- Insulating back of a 690 V, 1600 A breaker cradle. It holds six copper terminals and their plug-in clusters; 12 kV impulse.
- Datum: rear face of the frame's flanges, middle pole, shelf. Sizes in mm.
- Flanges: M5 screws at ±112, heights 58, 146 and 250; they reach inward to ±101.
- Terminals: tangs 40 × 16 at −70, 0 and 70, heights 75 and 165. Shoulders 50 wide bear on the panel's back. Four M6 screws each, ±11 across and ±15 up.
- Clusters: cages 45 × 45, which float from 41.7 to 6.8 in front of the datum.
- A screen closes them 42 in front; M4 screws at ±35, heights 112 and 128.
- The breaker's back stops 67 in front. Its arc gas passes over the clusters.
- A short circuit pushes the middle upper terminal sideways with 2.6 kN, 47.5 behind its shoulder.
- 3,000 a year.

One moulding has to insulate, locate the clusters and stand 2.6 kN × 47.5 mm = 124 N·m at a terminal. It is compression-moulded in BMC, a thermoset that does not melt beside arc gas. One tool forms pockets, barriers and ribs together.

- **Web.** It is 5 mm thick, with a rim 14 mm deep and cross ribs behind.
- **Pockets.** They measure 46 × 47.5 mm at the floor, so the cages can follow the blades. Stops leave 0.3 mm behind each cage.
- **Ties.** Ribs 34 mm high join the pockets across and upward, so neighbours share the sideways push.
- **Phase barriers.** The terminals' shoulders stand 20 mm apart. A barrier 25 mm high between them lengthens the path along the surface to about 69 mm.
- **Gas shelf.** It reaches 63 mm forward above the clusters and ends 4 mm short of the breaker.
- **Draft.** Most walls have 1°. The pockets have 0.5°, so they are only 0.7 mm wider at the mouth.

The model, in FreeCAD:

```python
"""Rear panel. y runs rearward, and the brief's datum, the rear face of the flanges, is y = 222."""

import math
import FreeCAD as App
import Part
from FreeCAD import Vector

DRAFT = 0.5
PLATE = 3  # steel plates
GAP = 0.3  # between each cage and the stops behind it
SIDES = (-1, 1)
POLE_PITCH = 70
POLES = (-POLE_PITCH, 0, POLE_PITCH)
BETWEEN_POLES = (-POLE_PITCH / 2, POLE_PITCH / 2)
CLEAR = {2.9: 3.2, 3: 3.4, 3.5: 4, 4: 4.5, 5: 5.5, 6: 6.6, 8: 9}  # clearance holes by screw
INSERT = {4: (5.6, 8), 5: (6.4, 9.5), 6: (8, 8)}  # knurled brass inserts by thread: hole, length
DEPTH = 222
WALL_X = 121  # inner faces of the left plate and the inner wall
OUTER_X = WALL_X + PLATE
REAR_FLANGE = (13, 262, 23)  # from z, to z, width
PANEL_SCREW_X, PANEL_SCREW_Z = 112, (58, 146, 250)
SHIELD_ROWS = (80, 180)
PANEL_Z, PANEL_WEB, PANEL_RIM, PANEL_SHELF_Z = (44, 270), 5, 14, 215
PANEL_NOTCHES = [(72, 95), (103, 196), (233, 256)]  # in both its edges
UPPER_Z, LOWER_Z = 165, 75  # middles of the two rows of conductors
TERMINALS = [(x, z) for z in (UPPER_Z, LOWER_Z) for x in POLES]
BAR_W, BAR_T = 40, 16  # 2.5 A/mm2
BLOCK_H = 14
BLOCK_SCREW_X = 11
BLOCK_RISE = (BAR_T + BLOCK_H) / 2
TERMINAL_BLOCKS = [(x, z + s * BLOCK_RISE) for x, z in TERMINALS for s in SIDES]
TERMINAL_SCREWS = [(x + s * BLOCK_SCREW_X, z) for x, z in TERMINAL_BLOCKS for s in SIDES]
CAGE_W = 45
CAGE_Y = (0.3, 35.2)
POCKET_W, POCKET_H = CAGE_W + 1, CAGE_W + 2.5
SCREEN_Y, SCREEN_T = 177, 3
SCREEN_BACK = SCREEN_Y + SCREEN_T
SCREEN_SCREWS = [(x, z) for x in BETWEEN_POLES for z in (112, 128)]
CASE_Y = (59, 108, 155)  # front, split, rear


def wedge(x, z, w, h, a, b, dw, dh):
    """A block along y, w by h at a and narrower by dw and dh at b."""
    start = (x - w / 2, x + w / 2, z - h / 2, z + h / 2)
    end = (x - (w - dw) / 2, x + (w - dw) / 2, z - (h - dh) / 2, z + (h - dh) / 2)
    if b < a:
        a, b, start, end = b, a, end, start
    return Part.makeWedge(start[0], a, start[2], end[2], end[0], start[1], b, start[3], end[3], end[1])


def rounded(x, z, w, h, a, b, draft, r):
    """A drafted block along y with corners rounded by r at a; they sharpen towards b."""
    slope = math.tan(math.radians(draft))
    length = min(abs(b - a), r / slope)  # of the rounded corners
    tip = a + math.copysign(length, b - a)
    lean = length * slope
    u, v = w - 2 * r, h - 2 * r
    solids = [wedge(x, z, w, v, a, tip, 2 * lean, 0), wedge(x, z, u, h, a, tip, 0, 2 * lean)]
    for i in SIDES:
        for j in SIDES:
            cx, cz = x + i * u / 2, z + j * v / 2
            points = [Vector(cx, a, cz), Vector(cx + i * r, a, cz)]
            if r - lean > 1e-6:
                points.append(Vector(cx + i * (r - lean), tip, cz))
            points += [Vector(cx, tip, cz), points[0]]
            corner = Part.Face(Part.makePolygon(points))
            solids.append(corner.revolve(Vector(cx, 0, cz), Vector(0, -i * j, 0), 90))
    if abs(b - tip) > 1e-6:
        rest = 2 * abs(b - tip) * slope
        solids.append(wedge(x, z, u, v, tip, b, rest, rest))
    return solids[0].fuse(solids[1:]).removeSplitter().Solids[0]


def windows(points, w, h, a, b, draft, r=0):
    """Blocks along y from a to b, w by h at a."""
    if r:
        return [rounded(x, z, w, h, a, b, draft, r) for x, z in points]
    lean = 2 * abs(b - a) * math.tan(math.radians(draft))
    return [wedge(x, z, w, h, a, b, lean, lean) for x, z in points]


def discs(points, d, a, b, draft=0):
    """Round pins along y from a to b, d across at a."""
    length, way = abs(b - a), Vector(0, math.copysign(1, b - a), 0)
    if not draft:
        return [Part.makeCylinder(d / 2, length, Vector(x, a, z), way) for x, z in points]
    end = d / 2 - length * math.tan(math.radians(draft))
    return [Part.makeCone(d / 2, end, length, Vector(x, a, z), way) for x, z in points]


def insert_seats(part, places, face, way):
    """Seats for M4 brass inserts, sunk along y from a face, and room for the screws' tips."""
    part = part.cut(discs(places, INSERT[4][0] + 0.07, face, face + way * INSERT[4][1], DRAFT))
    return part.cut(discs(places, CLEAR[4], face, face + way * 12, DRAFT))


(low, high), back = PANEL_Z, DEPTH + PANEL_WEB
middle = (low + high) / 2
part = rounded(0, middle, 2 * OUTER_X, high - low, DEPTH, DEPTH + PANEL_RIM, 1, 2)
part = part.cut(rounded(0, middle, 2 * OUTER_X - 8, high - low - 8, DEPTH + PANEL_RIM, back, 1, 2))
for ribs in (
    windows([(x, middle) for x in BETWEEN_POLES], 5, high - low - 4, back, back + 25, 1),  # phase barriers
    windows([(0, z) for z in (108, 132, 200, 222, 240)], 2 * OUTER_X - 4, 5, back, DEPTH + PANEL_RIM - 1, 1),
    windows([(0, PANEL_SHELF_Z)], 2 * (OUTER_X - REAR_FLANGE[2]) - 2, 7, DEPTH, CASE_Y[2] + 4, 1, 1),  # keeps the arc gases off the clusters
    windows([(x, (PANEL_SHELF_Z + high) / 2) for x in BETWEEN_POLES], 6, high - PANEL_SHELF_Z - 1, DEPTH, SHIELD_ROWS[1] + 2, 1),
    windows(TERMINALS, POCKET_W + 10, POCKET_H + 10, DEPTH, SCREEN_BACK, 1, 3),
    discs(SCREEN_SCREWS, 12, DEPTH, SCREEN_BACK, 1),
    windows([(0, z + s * (POCKET_H / 2 - 2)) for z in (UPPER_Z, LOWER_Z) for s in SIDES], 2 * POLE_PITCH, 5, DEPTH, SCREEN_BACK + 8, 1),  # ribs tie the pockets against short-circuit forces
    windows([(x + s * (POCKET_W / 2 - 2), (UPPER_Z + LOWER_Z) / 2) for x in POLES for s in SIDES], 5, UPPER_Z - LOWER_Z, DEPTH, SCREEN_BACK + 8, 1),
):
    part = part.fuse(ribs).removeSplitter()
for z0, z1 in PANEL_NOTCHES:
    part = part.cut(windows([(s * OUTER_X, (z0 + z1) / 2) for s in SIDES], 3, z1 - z0, DEPTH, DEPTH + PANEL_RIM / 2, 1))
lean = 2 * (DEPTH - SCREEN_BACK) * math.tan(math.radians(DRAFT))
part = part.cut(windows(TERMINALS, POCKET_W + lean, POCKET_H + lean, SCREEN_BACK, DEPTH, DRAFT))
stops = windows([(x, z + s * (POCKET_H / 2 - 3.5)) for x, z in TERMINALS for s in SIDES], 8, 10, DEPTH, SCREEN_BACK + CAGE_Y[1] + GAP, 1)  # stops of the clusters
part = part.fuse(stops).removeSplitter()
part = part.cut(windows(TERMINALS, BAR_W + 0.5, BAR_T + 0.5, back, DEPTH, 1))
part = part.cut(discs(TERMINAL_SCREWS, CLEAR[6], DEPTH, back))
part = part.cut(discs([(s * PANEL_SCREW_X, z) for s in SIDES for z in PANEL_SCREW_Z], CLEAR[5], DEPTH, back))
part = insert_seats(part, SCREEN_SCREWS, SCREEN_BACK, 1)

result = part.removeSplitter()
Part.show(result)
```
